Fixed to an aluminium end cap, this hollow spigot carries air at up to 8 bar from the cap's 18 mm throat, centred 4 mm above the axis, into a moving piston, and forces the exhaust outside it to take another way. Taking the cap's inner face as datum, it sits in a 28 mm hole 12 mm deep, holds a soft ring 5 mm thick with a 27.5 mm hole against that face, and runs in a lip seal for a 30 mm rod, whose lip travels from 9 to 84 mm from the face. The piston's cavity is 32 mm wide, and its floor comes within 100 mm of the face; 1,200 are needed a year, for -10 to +60 °C.

The seal sets the 30 mm outside diameter, and the bore matches the throat's 18 mm. That leaves a 6 mm wall.

The full diameter reaches 92 mm from the cap, 8 mm past the lip's farthest point. The lip never leaves it and never has to find it again. A taper down to 28 mm over the last 4 mm leads the seal on at assembly. The tip ends at 96 mm, 4 mm short of the cavity's floor.

The foot is 28.06 mm across for a press fit. Aluminium in aluminium keeps that fit over the temperature range. The step from 30 mm to the foot lies 5 mm from the cap and traps the soft ring.

All diameters share one axis, so it is turned from 6061-T6 bar, with the press seat in a second chucking. Anodising gives the seal a hard surface to run on.

The part in FreeCAD (millimetres):

```python
"""Cushion spigot. It lies along X with its tip toward -X; the cap's inner face is at x = -10."""

import FreeCAD as App
import Part
from FreeCAD import Vector

CUSHION_LENGTH = 83  # sealed travel; it is longer than the lip's 75 mm of travel, so the exhaust takes its other way throughout
BOSS_LENGTH = 10
SPIGOT, SPIGOT_BORE, SPIGOT_SEAT, SPIGOT_PRESS = 30, 18, (28, 12), 0.06
SPIGOT_NOSE = (28, 4)  # tip and length of its lead-in
DAMPER_THICK = 5
CUSHION_LIP = 4
SPIGOT_TIP = -(BOSS_LENGTH + DAMPER_THICK + CUSHION_LIP + CUSHION_LENGTH + SPIGOT_NOSE[1])


def turned(points):
    """A round body: points are (x, radius) about X."""
    corners = [Vector(x, 0, radius) for x, radius in points]
    profile = Part.Face(Part.makePolygon([*corners, corners[0]]))
    return profile.revolve(Vector(0, 0, 0), Vector(1, 0, 0), 360)


def spigot_profile():
    """The outside as (x, radius), from the tip to the end that is pressed down to the floor of its seat; the shoulder traps the damper."""
    press, shoulder, end = (SPIGOT_SEAT[0] + SPIGOT_PRESS) / 2, -BOSS_LENGTH - DAMPER_THICK, SPIGOT_SEAT[1] - BOSS_LENGTH
    return [(SPIGOT_TIP, SPIGOT_NOSE[0] / 2), (SPIGOT_TIP + SPIGOT_NOSE[1], SPIGOT / 2), (shoulder, SPIGOT / 2), (shoulder, press), (end - 1.5, press), (end, press - 0.4)]


outside = spigot_profile()
spigot = turned([*outside, (outside[-1][0], SPIGOT_BORE / 2), (SPIGOT_TIP, SPIGOT_BORE / 2)])

result = spigot
Part.show(result)
```
